Users see and touch this piece most: it covers the front and top of the control column on a laser cutter. Measure x from the column's left edge, y back from its front, z up from its foot.

- Column: 233 wide, 1070 deep, 625 high; the front upper edge matches neighbours of 90 outer radius.
- A sloping keypad console fills x 29 to 217, reaching 104 back from the front and 104 down from the top.
- A button well, 122 x 66 inside, is centred at x 134, z 289 on the front.
- A shallow tray, 170 x 340 inside, is centred at x 118, y 410 on top.
- A hinged rear cover occupies x 0 to 201.5 behind y = 931.5, and needs a gap of 1.5 to this sheet.
- It is welded to side wall, floor and partition, then painted. 200 a year.

One sheet for front, nose and top leaves no seam where people lean. It is 1.5 mm DC01, laser cut flat and then rolled at the nose to 90 mm outside. The blank is about 1655 mm long.

The console opening is a plain rectangle in that blank. Because it reaches 104 mm along both faces, its ends lie 14 mm beyond the curve, in flat metal. Strips of 29 and 16 mm remain beside it and carry the nose past the console.

The well and tray openings match the inside of their pans, with 3 mm corners, so the pans can be welded behind them. At the rear the top is cut away for the hinged cover, leaving a 30 mm strip along the outer side. Cut edges that lie open to the hand are broken by 0.25 mm on both faces.

CAD program (CadQuery, mm):

```python
"""Right column skin, drawn from the machine's datum: the column's left edge is x = 1217, its front y = 0, its foot z = 395."""

import cadquery as cq

WIDTH, DEPTH, TOP, BELLY = 1450, 1070, 1020, 395
NOSE_R = 90
WALL = 1.5
EDGE_BREAK = 0.25  # on cut edges that lie open to the hand
MID, BAY = 682, 1070  # middle and width of the opening between the columns
RIGHT = MID + BAY / 2
CEILING = TOP - WALL
TOP_BAND = (682, 930)
CONSOLE_X, CONSOLE_CUT = (1246, 1434), 104  # the flat is sunk into the nose at 45 degrees
WELL_AT = (1351, 684)
WELL = (122, 66, 20)
TRAY_AT, TRAY = (1335, 410), (170, 340, 10)
COVER_W = 1390


def block(x0, x1, y0, y1, z0, z1):
    return cq.Workplane("XY", origin=(x0, y0, z0)).box(x1 - x0, y1 - y0, z1 - z0, centered=False)


def deburred(blank, t, edge):
    """A sheet with its cut edges broken on both faces."""

    def across(line):
        return abs(line.Length() - t) < 0.001

    cuts = blank.faces().filter(lambda face: any(across(line) for line in face.Edges()))
    return cuts.edges().filter(lambda line: not across(line)).chamfer(edge)


def column_skin(x0, x1):
    """Front, nose and top of a column in one sheet, notched for the tube cover."""
    return (
        cq.Workplane("YZ", origin=(x0, 0, 0))
        .moveTo(DEPTH, TOP)
        .lineTo(NOSE_R, TOP)
        .tangentArcPoint((0, TOP - NOSE_R), relative=False)
        .lineTo(0, BELLY)
        .lineTo(WALL, BELLY)
        .lineTo(WALL, TOP - NOSE_R)
        .tangentArcPoint((NOSE_R, CEILING), relative=False)
        .lineTo(DEPTH, CEILING)
        .close()
        .extrude(x1 - x0)
        .cut(block((WIDTH - COVER_W) / 2, (WIDTH + COVER_W) / 2, TOP_BAND[1], DEPTH, CEILING, TOP))
    )


well = (
    cq.Workplane("XZ", origin=(WELL_AT[0], WALL, WELL_AT[1]))
    .placeSketch(cq.Sketch().rect(*WELL[:2]).vertices().fillet(3))
    .extrude(WALL)
)
tray = (
    cq.Workplane("XY", origin=(*TRAY_AT, CEILING))
    .placeSketch(cq.Sketch().rect(*TRAY[:2]).vertices().fillet(3))
    .extrude(WALL)
)

skin = (
    column_skin(RIGHT, WIDTH)
    .cut(block(*CONSOLE_X, 0, CONSOLE_CUT, TOP - CONSOLE_CUT, TOP))
    .cut(well)
    .cut(tray)
)

result = deburred(skin, WALL, EDGE_BREAK)
```
